- Backbone, propeller guard and feet of a 43 g indoor quadcopter. Datum: its centre on the ground; x right, y forward, z up.
- Four motors, 7 mm diameter, 20 mm long, shafts up, at x ±29.75, y ±26.75, tops at z 23.3. Two 0.7 mm wires and a 4.3 x 3.2 mm plug trail from each foot. Owners must be able to replace them.
- Assembly pushes each shaft down with 50 N.
- Propellers: 40 mm across, blades from z 24.2 to 28.2.
- Four rubber mounts, bore 2.8 mm, 19 mm from the centre on both axes, fill z 24 to 28. Screws: 1.4 x 4.5 mm, tapping, from above.
- The mounts carry the flight controller, underside at z 25.5. Its motor plugs hang to z 20.5 at x ±14.1, y ±3.4.
- Battery and camera leads cross the rear at y -23.8, just above z 25.
- A canopy rests at z 28.
- Battery, 17 x 7.2 to 7.5 x 40 mm, slides in from behind below z 20, without tools.
- A USB grip, 10.6 mm wide, comes from below at y 14.6.
- Worst load: 10 N upward on one foot.
- 50,000 a year, at a toy's price.

One piece must guard, carry and land, and 50,000 a year pays for a mould. I use PP, which is light and takes knocks, and shape everything for a two-part tool without slides.

Each duct has a 42.8 mm throat just below the blades and flares to 47 mm outside at z 28, where the canopy rests. Three struts, 2 mm deep and at least 2 mm wide, carry the motor cup. Three crush ribs, 6.9 to 6.7 mm across, grip the 7 mm can, and a small central anvil backs its shaft. A slit lets the plug out, and windows in the floor let a pin push the motor out.

The battery slides between a 0.7 mm floor strap and two ceiling straps. A crown leaves 6.9 mm, so even a 7.2 mm cell is gripped. The stop wall has an 11.2 mm gap for the USB grip.

Spigots of 2.8 mm with 1.1 mm pilots take mounts and screws. Ribs tie the ducts together, but the 10 N landing still needs a test.

CAD program (CadQuery, mm):

```python
"""Frame."""

import cadquery as cq
from math import atan2, cos, hypot, radians, sin, tan

DRAFT, SHUT_DRAFT = 0.6, 3  # on walls, and round openings where steel shuts on steel
MOTOR_X, MOTOR_Y = 29.75, 26.75
ROTORS = {  # side, end, turn from above (1 anticlockwise), heading of the lead strut, heading of a blade
    "rear right": (1, -1, -1, 120, 121),
    "front right": (1, 1, 1, 240, 138),
    "front left": (-1, 1, -1, 300, 129),
    "rear left": (-1, -1, 1, 60, 85),
}
WALL = 0.8
DUCT_R, LIP_R = 21.4, 23.5
DUCT_Z, LIP_Z = 20, 28  # heights
THROAT_H, LIP_W, LIP_H = 2.2, 0.9, 0.4
STRUTS, STRUT_W, STRUT_BLEND, ROOT_BLEND = 3, 2, 0.6, 2
STRUT_KNEE, STRUT_SLOPE, STRUT_T = 20.6, 22, 2  # slope and depth
CHANNEL_W, CHANNEL_WALL, CHANNEL_H, CHANNEL_START, CHANNEL_END = 1, 0.75, 1.7, 8.5, 19.5  # depth
NIB_RS, NIB_D, NIB_GAP = (10.5, 17.5), 0.8, 0.55  # round-nosed nibs pinch the motor's wires in the channel
FORK = [(2, 4.1), (7.6, 1.2)]
CUP_R, CUP_FOOT_R, CUP_RIM_R, CUP_FOOT_BLEND = 4.6, 4.35, 4.5, 0.7
CUP_BELT_Z, CUP_H = 14.2, 17
CUP_BORE = 7.1  # at the floor, drafted from there
GRIP_W, GRIP_LEAD, GRIP_ANGLES = 0.7, 0.9, (60, 180, 300)  # three crush ribs bow the wall out and hold a 7 mm coreless motor with about 30 N
GRIP_D, GRIP_DRAFT = 6.9, 0.5  # between their crests under the ramps, 6.7 at the ledges: they grip over their whole length
ANVIL_D = 1.6  # backs the motor's cap under the shaft while a propeller is pressed on
LEDGE_Z, LEDGE_R, LEDGE_W, LEDGE_ANGLES = 3.3, 2.4, 1, (90, 270)
SLIT_W, SLIT_OUT, SLIT_CORNER = 2.6, 4.5, 0.3  # at the floor; it widens upward, and passes the motor's plug under the fork
WINDOW_R, WINDOW_W, WINDOW_L = 3.35, 1.1, 3.8  # a pin through these pushes a worn motor out
LEAD_IN = 0.3
RIB_Z = 23
GUSSET_FOOT_R, GUSSET_TOP_R = 25.5, 23.8  # the ribs rise to the lips
RIB_W, END_TIE_W, END_STEM_W, RIB_BLEND = 0.75, 1.2, 1.1, 0.4
REAR_TIE_Z = 25  # the rear tie passes under the leads, the other three are as deep as the ducts
KEEL_Z, KEEL_HALF, KNEE_Z, KNEE_L = 18.4, 6.8, 16, 3.8  # the side vees and the corner ribs reach down so far
END_TIE_Y, SIDE_TIE_X = 23.8, 23.4
END_VEE, SIDE_VEE = (18.1, 15), (17.2, 25)  # apex from the centre, sweep of the arms
VEE_ARM = 10
CORNER_RIB_L, FRONT_RIB_ANGLE, REAR_RIB_ANGLE = 5, 52, -60
BOSS_R = 19
BOSSES = [(BOSS_R, 0), (0, BOSS_R), (-BOSS_R, 0), (0, -BOSS_R)]
PAD_D, PAD_T = 6.3, 1
PAD_MARK_D, PAD_MARK_R = 1.5, 20.2  # ejector marks
POST_D, POST_Z, SHOULDER_Z = 4.8, 22.4, 24
SPIGOT_D, PILOT_D, PILOT_DEPTH = 2.8, 1.1, 5.1
CAGE_W, CAGE_FRONT, CAGE_REAR = 19, 12.1, -11
CAGE_ROOM_W, CAGE_ROOM_H = 17.4, 7.6  # for a 17 x 7.5 mm pouch, height
STRAP_T, FLOOR_T = 0.9, 0.7
FLOOR_HALF, FRONT_STRAP, REAR_STRAP_Y = 4.1, (5.8, 8.3), -6
CEILING_Z = DUCT_Z - STRAP_T
FLOOR_Z = CEILING_Z - CAGE_ROOM_H
CAGE_Z = FLOOR_Z - FLOOR_T
BEAD_H, BEAD_Y, BEAD_W, BEAD_R = 0.9, 1, 6, 7  # a crown, 0.7 high once rounded, bears on the flat face of a battery 7.2 to 7.5 thick; the straps spring beside it, with about 8 N
FRONT_RAMP, REAR_RAMP = (2.3, 1.3), (0.7, 0.4)  # length and rise of the lead-ins under the ceiling straps
USB_GAP = 11.2  # in the stop wall, for the 10.6 mm grip of a micro USB B plug
GATE_MARK_D, EJECTOR_MARK_D, EJECTOR_PITCH, MARK_DEPTH = 2.6, 3.4, 6.2, 0.1
SCREW_D = 1.4
DUCT_PLACES = [cq.Location((side * MOTOR_X, end * MOTOR_Y, 0), (0, 0, 1), lead) for side, end, _, lead, _ in ROTORS.values()]


def turned(part, angle):
    """A part turned about the z axis."""
    return part.rotate((0, 0, 0), (0, 0, 1), angle)


def drafted_block(length, width, height, start):
    """A block that widens by the draft from a rectangle centred on start, upward or (height < 0) downward."""
    spread = 2 * abs(height) * tan(radians(DRAFT))
    return (
        cq.Workplane("XY", origin=start)
        .rect(length, width)
        .workplane(offset=height)
        .rect(length + spread, width + spread)
        .loft()
    )


def strut_z(r):
    """Height of a strut's underside at a distance from the motor's axis."""
    return DUCT_Z - max(STRUT_KNEE - r, 0) * tan(radians(STRUT_SLOPE))


def strut_layer(low, high):
    """A section for revolving: what lies between two heights over the struts' underside."""
    radii = (CUP_BORE / 2, STRUT_KNEE, DUCT_R + WALL)
    points = [(r, strut_z(r) + low) for r in radii] + [(r, strut_z(r) + high) for r in reversed(radii)]
    return cq.Workplane("XZ").polyline(points).close()


def duct_air(floor):
    """The room in a duct over a floor of (r, z) points, out to the middle of its wall."""
    outline = cq.Workplane("XZ").moveTo(0, LIP_Z + 1)
    for r, z in [*floor, (DUCT_R + WALL / 2, DUCT_Z + THROAT_H)]:
        outline = outline.lineTo(r, z)
    return (
        outline.tangentArcPoint((LIP_R - LIP_W / 2, LIP_Z), relative=False)
        .lineTo(LIP_R - LIP_W / 2, LIP_Z + 1)
        .close()
        .revolve()
    )


def flare_middle(start, end):
    """The middle of a flare's arc between two (r, z) points; it leaves the first at the draft angle."""
    dr, dz = end[0] - start[0], end[1] - start[1]
    sag = tan((atan2(dr, dz) - radians(DRAFT)) / 2) / 2
    return (start[0] + dr / 2 - dz * sag, start[1] + dz / 2 + dr * sag)


def cup_slit():
    """The way out for the motor's plug and leads; the fork of the lead strut bridges it."""
    sections = []
    for rise in (0, CUP_H):
        flare = rise * tan(radians(SHUT_DRAFT))
        out, half = SLIT_OUT + flare, SLIT_W / 2 + flare
        section = (
            cq.Sketch()
            .polygon([(0, -half), (out, -half), (out, half), (0, half), (0, -half)])
            .vertices(">X")
            .fillet(SLIT_CORNER + flare)
        )
        sections.append(section.moved(cq.Location((0, 0, WALL + rise))))
    return cq.Workplane().placeSketch(*sections).loft()


def grip_rib():
    """A rib on +x inside the cup: drafted flanks and crest, and a ramp at its top."""
    crest, top = GRIP_D / 2, CUP_H - LEAD_IN
    foot = crest - (top - GRIP_LEAD - WALL) * tan(radians(GRIP_DRAFT))
    return (
        cq.Workplane("XZ")
        .polyline([(foot, WALL), (crest + WALL, WALL), (crest + WALL, top), (crest + WALL / 2, top), (crest, top - GRIP_LEAD)])
        .close()
        .extrude(2 * GRIP_W, both=True)
        .intersect(drafted_block(2 * CUP_R, GRIP_W, -top, (0, 0, top)))
    )


def cup_seat():
    """The room for the motor and its leads: a drafted bore with a lead-in, less the three ribs."""
    bore = CUP_BORE / 2
    mouth = bore + (CUP_H - WALL) * tan(radians(DRAFT))
    seat = (
        cq.Workplane("XZ")
        .polyline([(0, WALL), (bore, WALL), (mouth, CUP_H - LEAD_IN), (mouth + LEAD_IN / 2, CUP_H), (0, CUP_H)])
        .close()
        .revolve()
    )
    rib = grip_rib()
    for angle in GRIP_ANGLES:
        seat = seat.cut(turned(rib, angle))
    return seat


def nib():
    return cq.Workplane().circle(NIB_D / 2).extrude(CHANNEL_H).edges("<Z").fillet(LEAD_IN)


def duct():
    """One duct with its struts and motor cup; the lead strut runs along x."""
    # struts, with a forked root on the lead strut
    part = cq.Workplane().circle(DUCT_R + WALL / 2).circle(DUCT_R).extrude(LIP_Z)
    strut = cq.Workplane().box(DUCT_R + WALL / 4, STRUT_W, LIP_Z, centered=(False, True, False))
    for i in range(STRUTS):
        part = part.union(turned(strut, i * 360 / STRUTS))
    part = (
        part.union(cq.Workplane().box(DUCT_R + WALL / 4, CHANNEL_W + 2 * CHANNEL_WALL, LIP_Z, centered=(False, True, False)))
        .union(cq.Workplane().polyline([*[(x, -y) for x, y in FORK], *reversed(FORK)]).close().extrude(LIP_Z))
        .union(cq.Workplane().circle(CUP_FOOT_R).extrude(LIP_Z))
    )
    part = (
        part.edges("|Z")
        .filter(lambda e: abs(hypot(e.Center().x, e.Center().y) - DUCT_R) < 0.01)
        .fillet(STRUT_BLEND)
    )
    part = (
        part.edges("|Z")
        .filter(lambda e: e.Center().x < 0 and abs(hypot(e.Center().x, e.Center().y) - CUP_FOOT_R) < 0.01)
        .fillet(ROOT_BLEND)
    )
    part = part.intersect(strut_layer(0, STRUT_T).revolve())
    # bell-mouthed ring
    throat, foot = (DUCT_R, DUCT_Z + THROAT_H), (DUCT_R + WALL, DUCT_Z)
    outside, inside = (LIP_R, LIP_Z - LIP_H), (LIP_R - LIP_W, LIP_Z)
    part = part.union(
        cq.Workplane("XZ")
        .moveTo(*throat)
        .lineTo(DUCT_R, DUCT_Z)
        .lineTo(*foot)
        .threePointArc(flare_middle(foot, outside), outside)
        .lineTo(LIP_R, LIP_Z)
        .lineTo(*inside)
        .threePointArc(flare_middle(throat, inside), throat)
        .close()
        .revolve()
    )
    # two lips under the lead strut make a channel for the wires
    lip = [(r, strut_z(r) - CHANNEL_H) for r in (CHANNEL_START, CHANNEL_END)]
    lip += [(r, strut_z(r) + LEAD_IN) for r in (CHANNEL_END + LEAD_IN, CHANNEL_START - LEAD_IN)]
    for side in (1, -1):
        part = part.union(
            cq.Workplane("XZ", origin=(0, side * (CHANNEL_W + CHANNEL_WALL) / 2, 0))
            .polyline(lip)
            .close()
            .extrude(CHANNEL_WALL / 2, both=True)
        )
        for r in NIB_RS:
            part = part.union(nib().translate((r, side * (NIB_GAP + NIB_D) / 2, strut_z(r) + NIB_D / 4 - CHANNEL_H)))
    # cup, with its seat and slit, two ledges and an anvil under the motor, and windows
    cup = (
        cq.Workplane("XZ")
        .polyline([(0, 0), (CUP_FOOT_R, 0), (CUP_R, CUP_BELT_Z), (CUP_RIM_R, CUP_H), (0, CUP_H)])
        .close()
        .revolve()
        .faces("<Z")
        .edges()
        .fillet(CUP_FOOT_BLEND)
    )
    part = part.union(cup).cut(cup_seat()).cut(cup_slit())
    ledge_l = CUP_BORE / 2 + LEAD_IN - LEDGE_R
    ledge = (
        cq.Workplane("XY", origin=(0, 0, WALL))
        .moveTo(LEDGE_R + ledge_l / 2, 0)
        .rect(ledge_l, LEDGE_W)
        .extrude(LEDGE_Z - WALL, taper=2 * DRAFT)
    )
    for angle in LEDGE_ANGLES:
        part = part.union(turned(ledge, angle))
    part = part.union(
        cq.Workplane("XY", origin=(0, 0, WALL)).circle(ANVIL_D / 2).extrude(LEDGE_Z - WALL, taper=2 * DRAFT)
    )
    windows = (
        cq.Workplane()
        .circle(WINDOW_R)
        .circle(WINDOW_R - WINDOW_W)
        .extrude(WALL)
        .intersect(cq.Workplane().box(CUP_BORE + 1, WINDOW_L, 3 * WALL))
    )
    windows = windows.edges("|Z").filter(lambda e: abs(e.Center().y) > 1).fillet(LEAD_IN)
    return part.cut(windows)


def rib_envelope():
    """What the ribs may fill: up to their top under the controller, and higher at the ties and close round the ducts."""
    envelope = cq.Workplane().box(2 * (MOTOR_X + 2 * LIP_R), 2 * (MOTOR_Y + 2 * LIP_R), RIB_Z, centered=(True, True, False))
    gusset = cq.Solid.makeCone(GUSSET_FOOT_R, GUSSET_TOP_R, LIP_Z - RIB_Z)
    for place in DUCT_PLACES:
        envelope = envelope.union(gusset.moved(place * cq.Location((0, 0, RIB_Z))))
    for turn, tie, width, top in ((0, SIDE_TIE_X, RIB_W, LIP_Z), (180, SIDE_TIE_X, RIB_W, LIP_Z),
                                  (90, END_TIE_Y, END_TIE_W, LIP_Z), (270, END_TIE_Y, END_TIE_W, REAR_TIE_Z)):
        start = tie - width / 2 - (RIB_Z - DUCT_Z) * tan(radians(DRAFT))
        block = (
            cq.Workplane("XY", origin=(0, 0, RIB_Z))
            .moveTo(start + POST_D / 2, 0)
            .rect(POST_D, 2 * VEE_ARM)
            .extrude(top - RIB_Z, taper=DRAFT)
        )
        envelope = envelope.union(turned(block, turn))
    return envelope


def bridge(tie, tie_w, stem_w, vee, keel_z=None):
    """The ribs between two ducts, with their boss on +x: a tie bar, a V and a stem. The V may sag to a keel at its apex."""
    apex, sweep = vee
    back, out = VEE_ARM * sin(radians(sweep)), VEE_ARM * cos(radians(sweep))
    middle = [(apex + back, -out), (apex, 0), (apex + back, out)]

    def outline(spread):
        half = (RIB_W / 2 + spread) / cos(radians(sweep))
        line = [(apex + abs(y) * tan(radians(sweep)), y) for y in (-out - spread, 0, out + spread)]
        return [(x + half, y) for x, y in line] + [(x - half, y) for x, y in reversed(line)]

    def arms(height, spread):
        return (
            cq.Workplane("XY", origin=(0, 0, DUCT_Z))
            .polyline(outline(0))
            .close()
            .workplane(offset=height)
            .polyline(outline(spread))
            .close()
            .loft()
        )

    rise = LIP_Z - DUCT_Z
    part = drafted_block(tie_w, 2 * VEE_ARM, rise, (tie, 0, DUCT_Z)).union(arms(rise, rise * tan(radians(DRAFT))))
    if keel_z:
        sag = DUCT_Z - keel_z
        keel = (
            cq.Workplane("YZ")
            .polyline([(-KEEL_HALF, DUCT_Z), (-PAD_D / 2, keel_z), (PAD_D / 2, keel_z), (KEEL_HALF, DUCT_Z)])
            .close()
            .extrude(tie)
        )
        part = part.union(arms(-sag, -sag * tan(radians(DRAFT))).intersect(keel))
    pad_z = RIB_Z - PAD_T
    pad = (
        cq.Workplane("XY", origin=(BOSS_R, 0, pad_z))
        .circle(PAD_D / 2)
        .extrude(PAD_T)
        .intersect(
            cq.Workplane("XY", origin=(0, 0, pad_z))
            .polyline([*reversed(middle), (tie, -out), (tie, out)])
            .close()
            .extrude(PAD_T)
        )
        .union(
            cq.Workplane("XY", origin=(BOSS_R, 0, pad_z)).box(tie - BOSS_R, stem_w, PAD_T, centered=(False, True, False))
        )
    )
    mark = cq.Workplane("XY", origin=(PAD_MARK_R, 0, pad_z)).circle(PAD_MARK_D / 2).extrude(MARK_DEPTH)
    return part.union(pad).cut(mark)


def corner_rib():
    """From a corner of the cage along x to the duct, with a knee under it."""
    side = (
        cq.Workplane("XZ")
        .polyline([(-WALL, KNEE_Z), (WALL / 2, KNEE_Z), (KNEE_L, DUCT_Z), (CORNER_RIB_L, DUCT_Z), (CORNER_RIB_L, LIP_Z), (-WALL, LIP_Z)])
        .close()
        .extrude(RIB_W, both=True)
    )
    return drafted_block(CORNER_RIB_L, RIB_W, LIP_Z - KNEE_Z, (CORNER_RIB_L / 2, 0, KNEE_Z)).intersect(side)


def cage_pocket(outline, from_above):
    """A room between the cage's walls, with the outline (y, z), drafted toward the side that it opens to."""
    start, height = (FLOOR_Z, RIB_Z) if from_above else (DUCT_Z + FRONT_RAMP[1], -RIB_Z)
    return drafted_block(CAGE_ROOM_W - 0.1, 4 * CAGE_FRONT, height, (0, 0, start)).intersect(
        cq.Workplane("YZ").polyline(outline).close().extrude(CAGE_W, both=True)
    )


def front_ramp(z):
    """The (y, z) line of the front strap's underside or top, from its turned-up rear edge forward."""
    return [(FRONT_STRAP[0], z + FRONT_RAMP[1]), (FRONT_STRAP[0] + FRONT_RAMP[0], z)]


def cage_well():
    """The room over the floor strap and over the two ceiling straps."""
    stop, out = CAGE_FRONT - WALL, CAGE_REAR - WALL / 4
    return cage_pocket([(-FLOOR_HALF, FLOOR_Z), (FLOOR_HALF, FLOOR_Z), front_ramp(CEILING_Z)[0], *front_ramp(DUCT_Z),
                        (stop, DUCT_Z), (stop + 0.05, RIB_Z), (out - WALL / 4, RIB_Z), (out, DUCT_Z), (REAR_STRAP_Y, DUCT_Z),
                        (REAR_STRAP_Y, CEILING_Z)], True)


def cage():
    stop, out = CAGE_FRONT - WALL, CAGE_REAR - 1
    part = drafted_block(CAGE_W, CAGE_FRONT - CAGE_REAR, RIB_Z - CAGE_Z, (0, (CAGE_FRONT + CAGE_REAR) / 2, CAGE_Z))
    rib = corner_rib()
    for side in (1, -1):
        for y, angle in ((CAGE_FRONT - WALL / 2, FRONT_RIB_ANGLE), (CAGE_REAR + WALL / 2, REAR_RIB_ANGLE)):
            part = part.union(turned(rib, 90 + side * (angle - 90)).translate((side * (CAGE_W - WALL) / 2, y, 0)))
    part = part.cut(cage_well())
    part = part.cut(cage_pocket([(FLOOR_HALF, CAGE_Z), (stop + 0.1, CAGE_Z), (stop, DUCT_Z), (FRONT_STRAP[1], DUCT_Z), (FRONT_STRAP[1], CEILING_Z),
                                 *reversed(front_ramp(CEILING_Z)), (FLOOR_HALF, FLOOR_Z)], False))
    run, rise = REAR_RAMP
    part = part.cut(cage_pocket([(out, CAGE_Z), (-FLOOR_HALF, CAGE_Z), (-FLOOR_HALF, FLOOR_Z), (REAR_STRAP_Y, CEILING_Z),
                                 (CAGE_REAR + run, CEILING_Z), (CAGE_REAR, CEILING_Z + rise), (out, CEILING_Z + rise)], False))
    part = part.cut(drafted_block(USB_GAP, 4 * WALL, CAGE_Z - DUCT_Z, (0, CAGE_FRONT, CEILING_Z + STRAP_T / 2)))
    bead = (
        cq.Workplane("YZ")
        .polyline([(LEAD_IN - FLOOR_HALF, FLOOR_Z), (FLOOR_HALF - MARK_DEPTH, FLOOR_Z), (BEAD_Y, FLOOR_Z + BEAD_H)])
        .close()
        .extrude(BEAD_W / 2, both=True)
        .edges(">Z")
        .fillet(BEAD_R)
    )
    part = part.union(bead)
    # gate and ejector marks
    gate_mark = cq.Workplane("XY", origin=(0, 0, CAGE_Z)).circle(GATE_MARK_D / 2).extrude(MARK_DEPTH)
    ejector_marks = (
        cq.Workplane("XY", origin=(0, (REAR_STRAP_Y + CAGE_REAR) / 2, CEILING_Z))
        .rarray(EJECTOR_PITCH, 1, 3, 1)
        .circle(EJECTOR_MARK_D / 2)
        .extrude(MARK_DEPTH)
    )
    return part.cut(gate_mark).cut(ejector_marks)


frame = cage()
side_bridge = bridge(SIDE_TIE_X, RIB_W, RIB_W, SIDE_VEE, KEEL_Z)
for angle in (0, 180):
    frame = frame.union(turned(side_bridge, angle))
end_bridge = bridge(END_TIE_Y, END_TIE_W, END_STEM_W, END_VEE)
for angle in (90, 270):
    frame = frame.union(turned(end_bridge, angle))
frame = frame.intersect(rib_envelope())

air = duct_air([(0, DUCT_Z - 0.5), (DUCT_R + WALL / 2, DUCT_Z - 0.5)]).val()
for place in DUCT_PLACES:
    frame = frame.cut(cq.Workplane(obj=air.moved(place)))
one_duct = duct().val()
for place in DUCT_PLACES:
    frame = frame.union(cq.Workplane(obj=one_duct.moved(place)))

# blends where the ribs meet the ducts' flares
frame = (
    frame.edges()
    .filter(lambda e: e.geomType() == "BSPLINE"
            and RIB_Z + LIP_H <= e.Center().z <= SHOULDER_Z
            and e.Length() > LIP_Z - LIP_H - DUCT_Z)
    .fillet(RIB_BLEND)
)

# bosses: a shoulder and a spigot for the damper, a pilot for the screw
post = (
    cq.Workplane("XZ")
    .polyline([(0, POST_Z), (POST_D / 2, POST_Z), (POST_D / 2, SHOULDER_Z), (SPIGOT_D / 2 + 0.05, SHOULDER_Z),
               (SPIGOT_D / 2, LIP_Z), (0, LIP_Z)])
    .close()
    .revolve()
)
taper = PILOT_DEPTH / 2 * tan(radians(DRAFT))
pilot = cq.Workplane(
    obj=cq.Solid.makeCone(PILOT_D / 2 - taper, PILOT_D / 2 + taper, PILOT_DEPTH, cq.Vector(0, 0, LIP_Z - PILOT_DEPTH))
).union(cq.Workplane(obj=cq.Solid.makeCone(PILOT_D / 2, SCREW_D / 2, LEAD_IN, cq.Vector(0, 0, LIP_Z - LEAD_IN))))
for x, y in BOSSES:
    frame = frame.union(post.translate((x, y, 0))).cut(pilot.translate((x, y, 0)))

result = frame
```
